The hydraulic tank of a mobile machine has a round cleaning hatch in its side, below the oil level. Something must keep the joint tight, and survive being opened at services.

- Tank side: a flat steel ring, 130 mm bore and 180 mm outside, with eight M8 threads on a circle of 155 mm.
- Cover: a flat steel disc 6 mm thick, 180 mm across, with matching 9 mm holes.
- Neither face is machined; the cover is painted.
- Mineral hydraulic oil, warm in use, at little more than its own head.
- Vibration from a breaker.
- 150 a year.

Unmachined, painted faces are never quite flat, so the joint needs something soft and wide. An O-ring would want a machined groove. A flat gasket of NBR needs none, and NBR stands mineral oil.

It is cut from 2 mm sheet. Tightened, it is squeezed by 0.3 mm, or 15%, which takes up small waves in the faces. Rubber keeps its volume, so it bulges by about 2 mm at the bore and at the rim, where it has room.

The gasket covers the whole face, from 130 to 180 mm. The eight 9 mm holes on the 155 mm circle leave 8 mm of rubber inside and outside each screw. Oil therefore meets an unbroken band before it gets to a screw hole. The screws also hold the gasket in place while the cover goes on.

The part in FreeCAD (millimetres):

```python
"""Hatch seal."""

import math
import FreeCAD as App
import Part
from FreeCAD import Vector


def cos(degrees):
    return math.cos(math.radians(degrees))


def sin(degrees):
    return math.sin(math.radians(degrees))


def circle_of(count, diameter, start=0, centre=(0, 0)):
    """Evenly spaced points on a bolt circle."""
    turns = [start + 360 * k / count for k in range(count)]
    return [(centre[0] + diameter / 2 * cos(a), centre[1] + diameter / 2 * sin(a)) for a in turns]


HATCH_BORE = 130
HATCH_D = 180
HATCH_BOLTS = circle_of(8, 155)
HATCH_SEAL_T = 2


def sized(points, diameter, centre=(0, 0)):
    return [(centre[0] + x, centre[1] + y, diameter) for x, y in points]


def studs(circles, start, end):
    """Round bosses (x, y, diameter) from start to end along z."""
    return [Part.makeCylinder(diameter / 2, end - start, Vector(x, y, start)) for x, y, diameter in circles]


thickness = HATCH_SEAL_T
drilled = [(0, 0, HATCH_BORE), *sized(HATCH_BOLTS, 9)]

disc = Part.makeCylinder(HATCH_D / 2, thickness)
disc = disc.cut(studs(drilled, 0, thickness))

result = disc
Part.show(result)
```
